Job: drive the rotating ball nut that raises and lowers a robot's spindle. One per robot, 3,000 robots a year.

The nut hangs from its bearing, and its lower end face is the datum. Its body is 45 mm across, and the face has four M4 threads on a 37 mm circle. The fixed bearing ring, 56 mm across, begins 12.9 mm above the face. The spindle, 25 mm across, slides through the middle.

A 3GT belt 9 mm wide runs with its middle level with the end face. It comes from a 32 tooth motor pulley, and one motor turn must move the 25 mm lead screw by about 13.3 mm. A steel disc 1.2 mm thick goes under the pulley to carry the belt, held by the same four screws.

The spindle's peak force is 400 N, and the nut reaches 2,670 rpm. It works indoors under a cover.

The motor turn fixes the teeth: 25 × 32 / 13.33 = 60. I take 6061 bar with finished 3GT grooves, saw it, turn the seats and anodise it.

The belt's middle lies level with the nut's end, so half the rim has to reach up round the nut. A register 9 mm deep slips over the 45 mm body, and a 6 mm web lies against the end face. The rim is then 15 mm long for a 9 mm belt. It stops 3.9 mm short of the fixed bearing ring. About 4.6 mm of metal is left between register and grooves.

The load is light. A 400 N thrust needs 400 × 0.025 / 2π = 1.6 N m, or 56 N at the belt before losses. Four M4 screws through disc and web clamp the pulley to the nut, and the long register keeps it true at 2,670 rpm. The 27 mm bore leaves the spindle 1 mm all round.

CAD program (FreeCAD, mm):

```python
"""Ball nut pulley, drawn upside down: z = 0 is the nut's lower end face, and +z points down, away from the nut."""

import math
import FreeCAD as App
import Part
from FreeCAD import Vector

CENTRE = [(0, 0)]
CLEAR = {3: 3.4, 4: 4.5, 5: 5.5, 8: 9}
LEAD_IN = 0.5


def polar(radius, angle, centre=(0, 0)):
    return centre[0] + radius * math.cos(math.radians(angle)), centre[1] + radius * math.sin(math.radians(angle))


def circle_of(count, diameter, start=0, centre=(0, 0)):
    return [polar(diameter / 2, start + 360 * k / count, centre) for k in range(count)]


NUT_D = 45
PULLEY_PCD = 37
PULLEY_SCREWS = circle_of(4, PULLEY_PCD, 45)
BELT_PITCH = 3
BELT_LAND = 0.38
TOOTH_H, TOOTH_TIP_R, TOOTH_FLANK_R, TOOTH_FLANK_OFFSET, TOOTH_ROOT_R, GROOVE_PLAY = 1.14, 0.85, 1.52, 0.61, 0.25, 0.03
LIFT_BELT = {"teeth": 216, "width": 9, "small": 32, "large": 60, "z": 306, "angle": -8}


def pitch_radius(teeth):
    return teeth * BELT_PITCH / (2 * math.pi)


PULLEY_BORE = 27
LIFT_REGISTER = 9
PULLEY_WEB = 6


def holes(body, d, z0, z1, at=CENTRE):
    for x, y in at:
        body = body.cut(Part.makeCylinder(d / 2, z1 - z0, Vector(x, y, z0)))
    return body


def register(body, d, mouth, floor):
    """A bored seat with its lead-in."""
    body = body.cut(Part.makeCone(d / 2 + LEAD_IN, d / 2, LEAD_IN, Vector(0, 0, mouth)))
    return holes(body, d, mouth + LEAD_IN, floor)


def tip_radius(teeth):
    return pitch_radius(teeth) - BELT_LAND


def tooth_points(play):
    """Along the belt and down from its land: ends and middles of a tooth's five arcs (root, flank, tip, flank, root)."""
    flank, centre = TOOTH_FLANK_R + play, (-TOOTH_FLANK_OFFSET, 0)
    low = math.degrees(math.asin(TOOTH_ROOT_R / (flank + TOOTH_ROOT_R)))
    high = math.degrees(math.atan2(TOOTH_H - TOOTH_TIP_R, TOOTH_FLANK_OFFSET))
    root = polar(flank + TOOTH_ROOT_R, low, centre)
    half = [polar(TOOTH_ROOT_R, angle, root) for angle in (-90, -130)] + [polar(flank, angle, centre) for angle in (low, (low + high) / 2, high)]
    return [(-along, depth) for along, depth in half] + [(0, TOOTH_H + play)] + half[::-1]


def toothed_outline(teeth):
    edges = []
    for tooth, following in zip(teeth, teeth[1:] + teeth[:1]):
        for k in range(0, len(tooth) - 1, 2):
            edges.append(Part.Arc(*tooth[k:k + 3]).toShape())
        edges.append(Part.makeLine(tooth[-1], following[0]))
    return Part.Wire(edges)


def grooves(teeth, z, start=0.5):
    """The points of each groove of a pulley; the first lies start pitches round from +x."""
    groove = [(tip_radius(teeth) - depth, along) for along, depth in tooth_points(GROOVE_PLAY)]
    return [[Vector(*polar(r, 360 * (k + start) / teeth + math.degrees(along / r)), z) for r, along in groove] for k in range(teeth)]


def toothed_rim(teeth, z0, z1, start=0.5):
    return Part.Face(toothed_outline(grooves(teeth, z0, start))).extrude(Vector(0, 0, z1 - z0))


def nut_seat(body, depth):
    """A pulley takes its rotating nut in a register, and is screwed to the nut's end."""
    body = register(body, NUT_D, -depth, 0)
    body = holes(body, PULLEY_BORE, 0, PULLEY_WEB)
    return holes(body, CLEAR[4], 0, PULLEY_WEB, PULLEY_SCREWS)


pulley = toothed_rim(LIFT_BELT["large"], -LIFT_REGISTER, PULLEY_WEB)
pulley = nut_seat(pulley, LIFT_REGISTER)

result = pulley
Part.show(result)
```
